- Lies inside a boat's hull on the flat roof of a thruster tunnel, and spreads the load of what is screwed on from below and above. The skin is 3 mm ASA.
- Datum: the thruster's cable hole, on the tunnel's centreline; plus is aft.
- From below, M5, under water: thruster plate at -34 and +138; guard at -166 on the centreline, and 68 mm to each side at 0 and +122.
- From above, 4.2 mm tapping screws for equipment plates: -474, -255, -221, +24, +149.
- The 8 mm cable rises through an M16 x 1.5 gland at the datum.
- Two 4 mm dowels, 6 long, are glued into the rail on the centreline at -198 and +82, and stand 3 mm out of it into holes in the skin.
- The flat roof is 155 mm wide; the transom is 171 mm aft.
- Load: up to 460 N if the loaded boat rests on one guard; 48 N thrust acting 60 mm below the roof.
- No water may enter at any screw. 120 a year.

A metal rail would fight the skin. Over 642 mm and 40 K, aluminium and ASA differ by about 1.8 mm, which shears a bond. The rail is therefore ASA, bonded all over on some 16,000 mm2.

It is routed from plate, 16 mm high and 18 wide. Two cross arms, 154 mm long, reach over the guard's outer screws, so the landing load goes into the rail and not into bare skin. A 36 mm boss leaves 10 mm of wall round the gland's thread.

The seven wet holes are 6.4 mm across and 11 deep, for M5 heat-set inserts of 9.5 mm. They end blind with 5 mm of plastic above, so a leaking screw can't reach the hull. The dry screws enter from above in 3.3 mm pilots, 13 mm deep, set clear of the wet ones. Two shallow dowel holes place the rail while the glue sets.

The model, in build123d:

```python
"""Rail. Of the hull's own ASA and bonded to it all over, so that both stretch alike. Each wet hole ends blind in it, on an insert that the skin shuts in.
The brief's datum, the cable hole, lies at y = 463 here; y runs aft, and z runs up from the bonded face."""

from build123d import *

HULL_T = 3
DOWEL_L = 6
DOWEL_HOLE = 4.1
RAIL_W, RAIL_H, RAIL_Y, RAIL_BOSS_D, RAIL_DOWELS_Y = 18, 16, (-21, 621), 36, (265, 545)
RAIL_INSERT_D = 6.4
RAIL_DRILL = 11
PILOT_D = 3.3
PILOT_L = 13
FLOOR_SCREWS_Y = (242, 487, 612)
RACK_SCREWS_Y = (-11, 208)
THRUSTER_Y = 505
LEAD_Z = -42
PLATE_SCREWS_Z = (-76, 96)
GUARD_FLANGE_X = 77
GUARD_SCREW_X = 68
GUARD_SCREWS_Y = (297, THRUSTER_Y + LEAD_Z, 585)
GLAND_D = 16
GUARD_HOLES = [(0, GUARD_SCREWS_Y[0]), *((x, y) for y in GUARD_SCREWS_Y[1:] for x in (-GUARD_SCREW_X, GUARD_SCREW_X))]
ROOF_HOLES, LEAD_Y = [*GUARD_HOLES, *((0, THRUSTER_Y + z) for z in PLATE_SCREWS_Z)], THRUSTER_Y + LEAD_Z


def rail_outline():
    with BuildSketch() as outline:
        with Locations((0, sum(RAIL_Y) / 2)):
            RectangleRounded(RAIL_W, RAIL_Y[1] - RAIL_Y[0], 4)
        with Locations(*[(0, y) for y in GUARD_SCREWS_Y[1:]]):  # arms over the guard's flanges
            SlotOverall(2 * GUARD_FLANGE_X, RAIL_W)
        with Locations((0, LEAD_Y)):
            Circle(RAIL_BOSS_D / 2)
        fillet([v for v in outline.vertices() if abs(v.X) < RAIL_BOSS_D / 2 and RAIL_Y[0] + 10 < v.Y < RAIL_Y[1] - 10], 5)
    return outline.sketch


with BuildPart() as rail:
    extrude(rail_outline(), amount=RAIL_H)
    with Locations(*ROOF_HOLES):
        Hole(RAIL_INSERT_D / 2, depth=RAIL_DRILL)
    with Locations(*[(0, y) for y in RAIL_DOWELS_Y]):
        Hole(DOWEL_HOLE / 2, depth=DOWEL_L - HULL_T)
    with Locations(*[(0, y, RAIL_H) for y in (*RACK_SCREWS_Y, *FLOOR_SCREWS_Y)]):
        Hole(PILOT_D / 2, depth=PILOT_L)
    with Locations((0, LEAD_Y)):  # M16 x 1.5 for the gland
        Hole(GLAND_D / 2)

result = rail.part
```
